- Keeps insulating oil in, and the sea out, between a battery box and its flat lid.
- Both faces are painted aluminium, 620 × 580 mm with 15 mm corners. The box's land is 22 mm wide all round.
- Twelve M6 screws pass through the joint, 8 mm in from the outer edge, up to 197 mm apart.
- Oil and sea stay within 0.2 bar of each other.
- The lid comes off for battery service.
- Nine a year, one per box.

Oil on one side rules out EPDM, which swells in it. NBR stands both oil and sea water.

An O-ring would need a groove milled round 2.3 m of rim, and the pressure difference doesn't call for one. A flat frame cut from 3 mm sheet is enough. It has the land's own opening, 576 × 536 mm, in one piece so that there is no joint to leak.

It is squeezed to 2.5 mm, which is 17 per cent, to take up paint and slight waviness between screws. A frame as wide as the land would need about 5 MPa for that even in soft 50 Shore A rubber, or 22 kN a screw, and a stainless M6 yields at 9 kN. So the frame covers only the 8 mm next to the opening, 592 × 552 mm outside, in 50 Shore A rubber. That needs about 1.1 MPa, or 1.7 kN a screw. It lies 3 mm clear of the screws, because the rubber bulges by about 1 mm on each side as it is squeezed. No metal stops the lid, so the screws are tightened evenly until the gap at its edge is 2.5 mm. The screws come last and pass outside the frame, so a few dabs of contact adhesive hold it on the box's land while the lid goes on.

The model, in build123d:

```python
"""Battery gasket."""

import math
from build123d import *

BOX = (590, 550, 400)
BOX_BASE = (620, 610, 6.35)
BOX_RIM = (620, 580, 12.7)
PITCH = {3: 0.5, 4: 0.7, 5: 0.8, 6: 1, 8: 1.25, 10: 1.5, 12: 1.75, 16: 2, 18: 1, 30: 2}  # M18 and M30 are fine threads
POINT = 0.6
LAND, WIDTH = 22, 8  # the rubber covers only the inner part of the land, so that the screws can squeeze it and pass outside it


def noted(builder, **notes):
    """The finished piece, with the sketches and lists that the workshop needs to make it."""
    piece = builder.part
    piece.notes = notes
    return piece


def facing(at, along):
    """The place whose z axis points along the given way."""
    return Plane(origin=at, z_dir=along).location


def outline(points, plane=Plane.XY):
    """A face through points (u, v); a third number rounds that corner."""
    face = Face(Wire.make_polygon([p[:2] for p in points]))
    for u, v, radius in [p for p in points if len(p) > 2]:
        face = face.fillet_2d(radius, [min(face.vertices(), key=lambda corner: math.dist((corner.X, corner.Y), (u, v)))])
    return plane * (face if face.normal_at().Z > 0 else -face)


def chamfered(points):
    """The points (r, z) of a profile; a third number breaks that corner."""
    result = []
    for before, point, after in zip(points[-1:] + points, points, points[1:] + points[:1]):
        result += [bezier([point, other], point[2] / math.dist(point[:2], other[:2])) for other in (before, after)] if len(point) > 2 else [point]
    return result


def spun(profile, arc=360):
    """The solid of a profile (r, z) turned about z."""
    return Solid.revolve(outline(chamfered(profile), Plane.XZ), arc, Axis.Z)


def drill(bores):
    """Takes the bores out of the piece that is being built. A thread is drawn at its major diameter, and its core hole runs three pitches on."""
    tools = []
    for bore in bores:
        r, depth, lead = bore.d / 2, bore.depth, 1 if bore.sink else 2
        wall = [(bore.sink / 2 + lead, -lead), (r, bore.sink / 2 - r)] if bore.sink else [(r, -lead)]
        if bore.kind == "tapped":
            wall += [(r, depth), (r - PITCH[bore.d] / 2, depth)]
            r, depth = r - PITCH[bore.d] / 2, depth + 3 * PITCH[bore.d]
        tools.append(facing(bore.at, bore.along) * spun([(0, -lead), *wall, (r, depth), (0, depth + POINT * r * (bore.kind != "faced"))]))
    if tools:
        add(tools, mode=Mode.SUBTRACT)


def bezier(points, t):
    while len(points) > 1:
        points = [(a[0] + (b[0] - a[0]) * t, a[1] + (b[1] - a[1]) * t) for a, b in zip(points, points[1:])]
    return points[0]


def span(us, vs, radius=0):
    """A rectangle between two values of u and two of v."""
    return outline([(u, v, *[radius] * (radius > 0)) for u, v in zip((*us, *us[::-1]), (vs[0], vs[0], vs[1], vs[1]))])


def plate(blank, t, plane=Plane.XY, bores=()):
    """A piece cut from sheet or plate, and drilled."""
    face = blank.sketch.face() if isinstance(blank, BuildSketch) else blank
    with BuildPart() as part:
        extrude(plane * face, t, dir=plane.z_dir)
        drill(bores)
    return noted(part, blank=face, t=t, plane=plane, bores=list(bores))


def rim_z():
    return BOX_BASE[2] + BOX[2] + BOX_RIM[2]


def centred(size, radius, inset=0):
    return span((inset - size[0] / 2, size[0] / 2 - inset), (inset - size[1] / 2, size[1] / 2 - inset), radius)


with BuildSketch() as blank:
    add(centred(BOX_RIM, 6 + WIDTH, LAND - WIDTH))
    add(centred(BOX_RIM, 6, LAND), mode=Mode.SUBTRACT)

result = plate(blank, 3, Plane.XY.offset(rim_z() - 0.25))
```
